A robot arm stands on a 200 mm square steel tube with 8 mm walls, and this piece joins the tube's lower end to a 12 mm steel deck. From the tube's axis, the deck has eight M12 threads at (±140, ±70) and (±70, ±140) mm. Four upright gussets, 8 mm thick, run out 50 mm from the middle of the tube's sides and also stand on the piece. The arm's hardest stop tilts the column with 2400 N m in any direction. Cabinet flanges on either side leave 332 mm across. The place is indoors and dry; 100 are needed a year.

The tilt has to pass from the tube's walls into eight screws. About the centre, the worst screw takes 2,400,000 × 157 / 98,000 = 3.8 kN, which is little for an M12.

I use a 320 mm square of S235, 20 mm thick. It leaves 6 mm to the cabinet flange on each side and 20 mm from the outer screws to the edge. The screws stand 40 mm outside the tube's wall, where a key reaches them between the gussets. Two screws at 3.4 kN on that lever bend the plate with 274 N m. Counting only the tube's 200 mm width, that is 274,000 / 13,333 = 21 MPa, so the plate stays stiff even without the gussets.

The outline, with 12 mm corner radii and a 60 mm centre hole, is laser cut. The screw holes are drilled to 13.5 mm, which gives the welded column some play to find the deck's threads.

CAD program (FreeCAD, mm):

```python
"""Column foot."""

import FreeCAD as App
import Part
from FreeCAD import Vector

CLEARANCE = {3: 3.4, 4: 4.5, 5: 5.5, 6: 6.6, 8: 9, 10: 11, 12: 13.5, 16: 18}
COLUMN_PLATE_T = 20
COLUMN_FOOT_W = 320
COLUMN_BORE = 60
COLUMN_SCREWS = [(x * a, y * b) for a, b in ((140, 70), (70, 140)) for x in (-1, 1) for y in (-1, 1)]


def holes(places, d, depth, way=(0, 0, -1)):
    """Holes from these places on the surface, drilled along way."""
    return [Part.makeCylinder(d / 2, depth, Vector(*p), Vector(*way)) for p in places]


def column_plate(width):
    plate = Part.makeBox(width, width, COLUMN_PLATE_T, Vector(-width / 2, -width / 2, 0))
    corners = [e for e in plate.Edges if abs(e.CenterOfMass.z - COLUMN_PLATE_T / 2) < 0.01]
    plate = plate.makeFillet(12, corners)
    return plate.cut(Part.makeCylinder(COLUMN_BORE / 2, COLUMN_PLATE_T))


plate = column_plate(COLUMN_FOOT_W)
plate = plate.cut(holes(COLUMN_SCREWS, CLEARANCE[12], COLUMN_PLATE_T, (0, 0, 1)))

result = plate
Part.show(result)
```
